Secondary air must blow into the smoke of a wood fire from a tube that crosses the firebox and also helps to carry a baffle, 60 N at worst. The side walls are 5 mm steel with inner faces 581 mm apart at the tube's axis, each leaning 7°. Each has a 21.5 mm hole that opens into an air channel 25 mm deep. In the left hole a tab, 5 mm wide, reaches to 6 mm from the hole's centre, 20° below straight forward, which is also where the air must point. The tube needs at least 360 mm² of outlets, spread over at least 480 mm. It glows in use, must grow freely, and must go in and out through the firebox door without leaving its holes by itself. 1,500 are needed a year.

A glowing tube in flame calls for stainless steel; 304 in a stock size of 20 × 1.5 mm does it, sawn, drilled and notched. Its 17 mm bore gives 2 × 227 = 454 mm² through both ends, more than the outlets need.

Those outlets are 67 holes of 2.75 mm at 8 mm pitch: 398 mm² over 528 mm. They lie in one row, so the tube is drilled without turning it.

The length is 602.9 mm, which puts each end 11 mm past the wall's inner face and into the channel. A notch in the left end, 6 mm wide and in line with the jets, slips over the tab and aims them. It is 16 mm deep, longer than the tab needs, because 603 mm of stainless grows 5 mm when heated by 500 K. At the right, a 3.2 mm cross hole just inside the wall takes a cotter pin, which keeps the tube from sliding off the tab.

Under 60 N spread along it, the tube sees about 12 MPa.

The part in CadQuery (millimetres):

```python
"""Third tube from the front, drawn with its jets straight up; in the firebox they point 20° below straight forward."""

from math import cos, radians, tan
import cadquery as cq

FIRE_X, FIRE_D, FIRE_TAPER = 329, 486, 7
TUBE_D = 20
TUBE_WALL = 1.5
TUBE_END = 11
TUBE_Y, TUBE_PITCH, TUBE_SLOPE = 115, 100, 6
JETS = [(95, 3.6, 6.2), (67, 3.2, 8.4), (67, 2.75, 8), (67, 2.55, 7.7)]  # count, drill and pitch, front to rear
COTTER_IN = 15.5
COTTER_HOLE = 3.2
NOTCH_W, NOTCH_L = 6, 13  # leaves the tube room to grow when hot
TUBES = [TUBE_Y + k * TUBE_PITCH * cos(radians(TUBE_SLOPE)) for k in range(len(JETS))]


def plan(half, depth, taper, out, front):
    """Corners of a plan that narrows to the rear, grown by out: front left, front right, rear right, rear left."""
    x0, x1 = (half + out / cos(radians(taper)) - y * tan(radians(taper)) for y in (front, depth + out))
    return [(-x0, front), (x0, front), (x1, depth + out), (-x1, depth + out)]


def fire_plan(out, front):
    return plan(FIRE_X, FIRE_D, FIRE_TAPER, out, front)


def tube_length(row):
    return round(2 * (fire_plan(0, TUBES[row])[1][0] + TUBE_END), 1)


row = 2

count, drill, pitch = JETS[row]
half = tube_length(row) / 2
top = cq.Workplane("XY", origin=(0, 0, TUBE_D / 2))

result = (
    cq.Workplane("YZ")
    .circle(TUBE_D / 2)
    .circle(TUBE_D / 2 - TUBE_WALL)
    .extrude(half, both=True)
    .copyWorkplane(top)
    .rarray(pitch, 1, count, 1)
    .circle(drill / 2)
    .cutBlind(-2 * TUBE_WALL)
    .copyWorkplane(cq.Workplane("XY"))
    .center(-half, 0)
    .slot2D(2 * NOTCH_L + NOTCH_W, NOTCH_W)
    .cutBlind(TUBE_D)
    .copyWorkplane(top)
    .pushPoints([(half - COTTER_IN, 0)])
    .hole(COTTER_HOLE)
)
```
